This tubular piece joins a robot's forearm to its wrist and houses a motor. Datum: the rear joint face, z = 0, on the arm's axis; y is up.

- Rear: the arm has a 116 mm bore, eight M10 threads on a 160 mm circle and an 8 mm dowel 80 mm off axis, at +x. Screws are drawn to 42 kN over 25 mm hard washers.
- Front, z = 275: a reducer with a 190 mm pilot and 24 M8 screws on a 208 mm circle.
- A motor carrier, 190 mm across, stands from z = 175 to 235. At z = 186 it has a radial M8 thread at -x and, below, a 10 mm hole with an M8 thread for a shoulder screw. Its motor, 116 mm across, reaches back to z = 25; the plugs pass rearward within a 106 mm circle.
- A 12 mm shaft passes 70 mm above the axis.
- Oil from z = 197 forward, inside the carrier's rim, to be filled and drained through holes in that rim at z = 216, one at the side, at -x, and one below; the motor's room stays dry and drainable.
- Seat for a gauge bracket near the front, at +x: a face 114 mm off the axis with two M5 threads at z = 244, 14 mm apart, one above the other.
- 3,500 N m bending, 2,750 N m twist.
- At most 250 mm across; IP65; 300 yearly.

A closed tube with a flange inside it suits a casting: A356, sand cast upright round one core, then turned at both ends. At 300 a year a pattern pays and a die doesn't.

The skin tapers from 244 to 232 mm, which gives draft. The wall is about 11 mm. Bending then reaches only some 8 MPa, so stiffness and sound casting set it.

The rear flange turns inward, 20 mm thick, so its screws add nothing to the outside. Its back is faced for the washers, which press at 106 MPa. A 5 mm spigot centres the joint. Each screw sees at most 11 kN from the bending, far below 42.

One 190 mm bore from z = 175 takes both carrier and reducer, so they share an axis; its shoulder stops the carrier. A radial screw and a shoulder pin hold and clock the carrier.

Two M10 x 1 ports, at the side and below, fill and drain the oil. An M16 port on a milled flat drains the motor's room. It faces down, at -y, because the forearm never rolls: at the side it would sit some 100 mm above the room's floor, and with the arm level, liquid would stand 56 mm deep and then spill back through the 106 mm bore. At the underside, less than 1 mm stays behind. The port's hole roughly triples the bending's 8 MPa there, to about 24, which is still low for A356.

The M6 hole on that flat goes through the wall too; a screw set in thread locker closes it.

CAD program (CadQuery, mm):

```python
"""Wrist housing."""

import math
import cadquery as cq

WAYS = {"+x": (1, 0, 0), "-x": (-1, 0, 0), "+y": (0, 1, 0), "-y": (0, -1, 0), "+z": (0, 0, 1), "-z": (0, 0, -1)}


def on(way, x=0, y=0, z=0):
    """The plane through a point that faces that way."""
    return cq.Plane(origin=(x, y, z), xDir=(0, 1, 0) if way[1] == "x" else (1, 0, 0), normal=WAYS[way])


def polar(r, degrees):
    return r * math.cos(math.radians(degrees)), r * math.sin(math.radians(degrees))


def ring(pcd, count, phase=0.5):
    """Points of a bolt circle."""
    return [polar(pcd / 2, (k + phase) * 360 / count) for k in range(count)]


PITCH = {3: 0.5, 4: 0.7, 5: 0.8, 6: 1, 8: 1.25, 10: 1.5, 12: 1.75, 16: 2, 20: 2.5, 24: 3}
FINE = {8: 1, 10: 1, 16: 1.5, 20: 1.5}  # pitches of the ports for oil, gas and air: DIN 3852-1
CLEAR = {3: 3.4, 4: 4.5, 5: 5.5, 6: 6.6, 8: 9, 10: 11, 12: 13.5, 16: 17.5, 20: 22, 24: 25}
SLIP = 0.06
DOWEL = 8
DOWEL_LENGTH = 20
GAUGE_SCREWS = [(0, -7), (0, 7)]
RV_A4_BODY = 190
RV_A4_FLANGE = (12, 35)
RV_A4_RING = (208, 24, 8)
EXTENSION_FRONT = 640
A4_FACE = 950
HOUSING_FRONT = A4_FACE - RV_A4_FLANGE[1]
SPIGOT = 5
HOUSING_BORE = 116
INNER_FLANGE = 20
HOUSING_BOLTS = ring(160, 8)
FLANGE_STOCK = 2
HOUSING_DOWEL = [(80, 0)]
SPUR_MODULE = 2
A4_PINION_TEETH = 17
A4_WHEEL_TEETH = 53
A4_SHAFT_UP = SPUR_MODULE * (A4_PINION_TEETH + A4_WHEEL_TEETH) / 2
A4_FILLER_X, CARRIER_PIN = 856, (10, 25)  # a shoulder screw, ISO 7379
CARRIER_FROM = 815
CARRIER_FLOOR = 22
HOUSING_LENGTH = HOUSING_FRONT - EXTENSION_FRONT
HOUSING_BACK = (188, INNER_FLANGE, INNER_FLANGE + 4)  # this part's inner flange is faced from behind: diameter, from and to
# machined faces and bores (at, d, high, boss): all within d and up to high above the plane goes, but for a spigot
HOUSING_SEATS = {
    "rear": [(on("-z", z=-SPIGOT), 256, 4, 0), (on("-z"), 256, SPIGOT + 1, HOUSING_BORE - SLIP), (on("-z", z=INNER_FLANGE + 6), 106, 32, 0)],
    "front": [(on("+z", z=HOUSING_LENGTH), 244, 4, 0), (on("+z", z=CARRIER_FROM - EXTENSION_FRONT), RV_A4_BODY, HOUSING_FRONT - CARRIER_FROM + 1, 0)]}
A4_GAUGE = cq.Plane(origin=(114, 0, HOUSING_LENGTH - 31), xDir=(0, 0, 1), normal=(1, 0, 0))


def spun(profile):
    """The solid of a profile of (radius, z) about z."""
    return cq.Workplane("XZ").polyline(profile).close().revolve(360, (0, 0, 0), (0, 1, 0))


def drill(at, points, d, depth):
    return cq.Workplane(at).pushPoints(points).circle(d / 2).extrude(-depth)


def tapped(at, points, size, depth, through=0, pitch=None):
    """Threads to that depth, in holes drilled three pitches deeper, or right through a wall."""
    r = round(size - (pitch or PITCH[size]) + 0.04, 1) / 2
    deep = through or depth + 3 * PITCH[size]
    hole = spun([(0, 0), (size / 2, 0), (size / 2, -depth), (r, -depth), (r, -deep), (0, -deep - 0.36 * r)]).val()
    return cq.Workplane(at).pushPoints(points).eachpoint(lambda loc: hole.moved(loc), True)


def port(at, size, depth, through):
    """A fine thread for a plug or fitting."""
    return tapped(at, [(0, 0)], size, depth, through, FINE[size])


def machine(body, seats):
    for at, d, high, boss in (s for group in seats.values() for s in group):
        outline = cq.Workplane(at).circle(d / 2)
        if boss:
            outline = outline.circle(boss / 2)
        body = body.cut(outline.extrude(high))
    return body


HOUSING_SKIN = [(0, -8), (122, -8), (116, HOUSING_LENGTH + 3), (0, HOUSING_LENGTH + 3)]
HOUSING_ROOM = [(0, -48), (48, -48), (50, -8), (50, INNER_FLANGE + FLANGE_STOCK), (106, INNER_FLANGE + FLANGE_STOCK), (110, INNER_FLANGE + 6), (108, 135), (90, 162), (90, 178), (92, 180), (92, HOUSING_LENGTH + 3), (90, HOUSING_LENGTH + 40), (0, HOUSING_LENGTH + 40)]
HOUSING_DRAIN = cq.Plane(origin=(0, -118, 70), xDir=(0, 0, 1), normal=(0, -1, 0))  # of the dry motor room, on its underside
DRAIN_FLAT, DRAIN_SCREW = (100, 44), [(-34, 0)]


def side_and_bottom(r, z):
    """Planes that face out at the side (-x) and at the bottom (-y), r from the axis."""
    return [on("-x", -r, 0, z), on("-y", 0, -r, z)]


A4_PLUGS = side_and_bottom(114, A4_FILLER_X - EXTENSION_FRONT)  # with the arm level, the A4 gears are filled up to the first and drained by the second
CARRIER_SCREWS = side_and_bottom(115.5, CARRIER_FROM + CARRIER_FLOOR / 2 - EXTENSION_FRONT)  # the first draws the motor carrier against its bore, the second clocks it

part = spun(HOUSING_SKIN).cut(spun(HOUSING_ROOM))
part = machine(part, HOUSING_SEATS)
part = (
    part
    .cut(drill(on("-z"), HOUSING_BOLTS, CLEAR[10], INNER_FLANGE))
    .cut(drill(on("+z", z=INNER_FLANGE), [(0, A4_SHAFT_UP)], 15, INNER_FLANGE))
    .cut(tapped(on("+z", z=HOUSING_LENGTH), ring(*RV_A4_RING[:2]), 8, 19))
)
back_d, back_from, back_to = HOUSING_BACK
part = part.cut(cq.Workplane("XY", origin=(0, 0, back_from)).circle(back_d / 2).extrude(back_to - back_from))
part = (
    part
    .cut(drill(on("-z"), HOUSING_DOWEL, DOWEL, DOWEL_LENGTH / 2 + 1))
    .cut(cq.Workplane(HOUSING_DRAIN).slot2D(*DRAIN_FLAT).extrude(6))
    .cut(port(HOUSING_DRAIN, 16, 8, 14))
    .cut(drill(HOUSING_DRAIN, DRAIN_SCREW, 6, 12))
)
for at in A4_PLUGS:
    part = part.cut(cq.Workplane(at).circle((10 + 8) / 2).extrude(6))  # a spot face for the sealing ring
    part = part.cut(port(at, 10, 10, 21))
for at, d in zip(CARRIER_SCREWS, (CLEAR[8], CARRIER_PIN[0])):
    part = part.cut(cq.Workplane(at).circle(18 / 2).extrude(6))
    part = part.cut(drill(at, [(0, 0)], d, 22))
part = part.cut(cq.Workplane(A4_GAUGE).center(11.5, 0).circle(50 / 2).extrude(8))
part = part.cut(tapped(A4_GAUGE, GAUGE_SCREWS, 5, 13))

result = part
```
